A breaker's bracket hangs on a tool holder by two 30 mm pins. On each side the outer face of the holder's 15 mm plate is 75 mm from the centre line and the bracket's 12 mm plate begins at 133 mm; this part fills that gap round the pin, so that the pin isn't left to bend across it. The holder needs 0.5 mm of play on each side. Tilting the tool and pressing it down put up to 18.4 kN on a pin, half of it on each side, with constant hammering. A seat plate lies 57 mm from the pin's axis. Two pins with two sides each make four per machine, or 400 a year.

Left bare, the pin would span 71.5 mm between the plates' middles, and 9.2 kN would bend it to 9,200 x 71.5 / 2,650 = 248 MPa under every blow. A boss welded to the bracket's plate supports it right up to the holder.

Its length is 57.5 mm: the 58 mm gap less the 0.5 mm of play. At 50 mm outside and 30 mm bore, a load at its free end gives 9,200 x 57.5 / 10,700 = 49 MPa at the plate. That is modest, as a weld under hammering should be. The outside leaves 32 mm to the seat plate.

I take S355 hollow bar, which saves drilling out the core, and face it to length on the lathe. Both mouths have a 1 mm chamfer to lead the pin in. The bore is finished in line with the opposite side after welding, because the weld pulls it out of true. So the boss is welded on with a 28 mm bore and 2 mm chamfers in its mouths; opening it to the 30 mm drawn leaves them at 1 mm.

CAD program (CadQuery, mm):

```python
"""Bracket boss, as finished after welding.

z = 0 is the end beside the holder, 75.5 mm from the centre line; z points outward to the bracket's plate.
"""

import cadquery as cq

END_PLAY = 1
MID_PIN = 30
HEAD_Y = 60
HEAD_T = 15
BRACKET_Y = 133
BRACKET_BOSS_D = 50

d = BRACKET_BOSS_D
bore = MID_PIN
length = BRACKET_Y - HEAD_Y - HEAD_T - END_PLAY / 2
edge = 1

result = (
    cq.Workplane("XY")
    .circle(d / 2)
    .circle(bore / 2)
    .extrude(length)
    .edges("%CIRCLE")
    .chamfer(edge)
)
```
